- Stiffens the free front edge of a cover on which people lean.
- The cover is 1.52 mm aluminium 5052 sheet, 857 mm wide, held at both sides and at the back.
- Datum: free edge y = 0, cover's underside z = 0.
- A robot arm sweeps across underneath. Its top is at z = -20 up to y = 44, at z = -18 up to y = 55, and higher behind that. It must not be touched with 60 N on the middle of the edge.
- Clinch nuts are pressed into the cover's side flanges at y = 25; the tool needs 20 mm of free width at each side.
- The cover's outside is visible and has to stay free of screws. Cover and part are anodised together.
- Annual need: 50.

With 20 mm of room, the part has to add stiffness in little height. A hat section does that: 22 mm wide and 12 mm deep, with a 14 mm brim on each side for the bond. It is laser-cut and folded from 1.52 mm 5052, the cover's own alloy, so both anodise alike. Spot welds don't suit the bath: acid would stay between brims and cover, and weep out later at the visible edge. So rib and cover are anodised as separate pieces in one bath, then both 14 mm brims are bonded along their whole length with epoxy, on faces that are roughened and degreased first. Glass beads in the epoxy keep its layer at 0.2 mm, and the rib sits that much lower.

Together with the 50 mm of cover above it, the section has about 3,800 mm⁴. As a beam held at both sides, 60 x 857³ / (48 x 70,000 x 3,800) = 3.0 mm of sag. The crown starts 7.8 mm above the arm, so some 5 mm remains.

The front brim begins 3 mm behind the free edge, where the load acts. The rib is 812 mm long and ends about 22 mm short of each side of the cover, which leaves the nut tool its room.

The model, in build123d:

```python
"""Top rib, drawn where it sits in the machine: the cover's free edge is at y = 420, its underside at z = 610.48, and x runs along the edge."""

from build123d import *

THIN = 1.21
SHEET = 1.52
THICK = 1.9
CHEEK_T = 2.66
BEND_R = {THIN: 1.5, SHEET: 2, THICK: 2.5, CHEEK_T: 3.5}


def about(middle, size):
    return middle - size / 2, middle + size / 2


WIDTH = 860
WALL_TOP = 612
HAT_W, HAT_BRIM = 22, 14  # width of the hat and of each brim
TOP_RIB_Y, TOP_RIB_H = 448, 12  # under the top cover's free edge
TOP_RIB_X = (24, WIDTH - 24)  # it leaves room to press the clinch nuts in
GLUE = 0.2  # epoxy between brims and cover, which are anodised before they are bonded
ADD = Mode.ADD
WAY = {"x": Vector(1, 0, 0), "y": Vector(0, 1, 0), "z": Vector(0, 0, 1)}


def across(axis, level):
    return {"x": Plane.YZ, "y": Plane.XZ, "z": Plane.XY}[axis].offset(-level if axis == "y" else level)


def prism(axis, span, corners, mode=ADD):
    """Extrudes an outline of corners (a, b) or (a, b, radius)."""
    with BuildSketch(across(axis, span[0])) as outline:
        Polygon(*[c[:2] for c in corners], align=None)
        for c in corners:
            if len(c) > 2 and c[2]:
                fillet(outline.vertices().sort_by_distance((*c[:2], 0))[0], c[2])
    extrude(outline.sketch, span[1] - span[0], WAY[axis], mode=mode)


def folded(axis, span, line, t):
    """Sheet of thickness t that lies to the left of a line, bent at its corners."""
    points, r = [Vector(*p) for p in line], BEND_R[t]
    ways = [(b - a).normalized() for a, b in zip(points, points[1:])]
    near, far = [], []
    for p, before, after in zip(points, [ways[0], *ways], [*ways, ways[-1]]):
        turn = before.cross(after).Z
        q = p + Vector(-before.Y - after.Y, before.X + after.X) * (t / (1 + before.dot(after)))
        radii = (0, 0) if abs(turn) < 1e-6 else (r + t, r) if turn > 0 else (r, r + t)
        near.append((p.X, p.Y, radii[0]))
        far.append((q.X, q.Y, radii[1]))
    prism(axis, span, near + far[::-1])


x = TOP_RIB_X
y = TOP_RIB_Y
top = WALL_TOP - SHEET - GLUE
height = TOP_RIB_H

(near, far), brim, crown = about(y, HAT_W), top - SHEET, top - height
with BuildPart() as rib:
    folded("x", x, [(near - HAT_BRIM, brim), (near, brim), (near, crown), (far, crown), (far, brim), (far + HAT_BRIM, brim)], SHEET)

result = rib.part
```
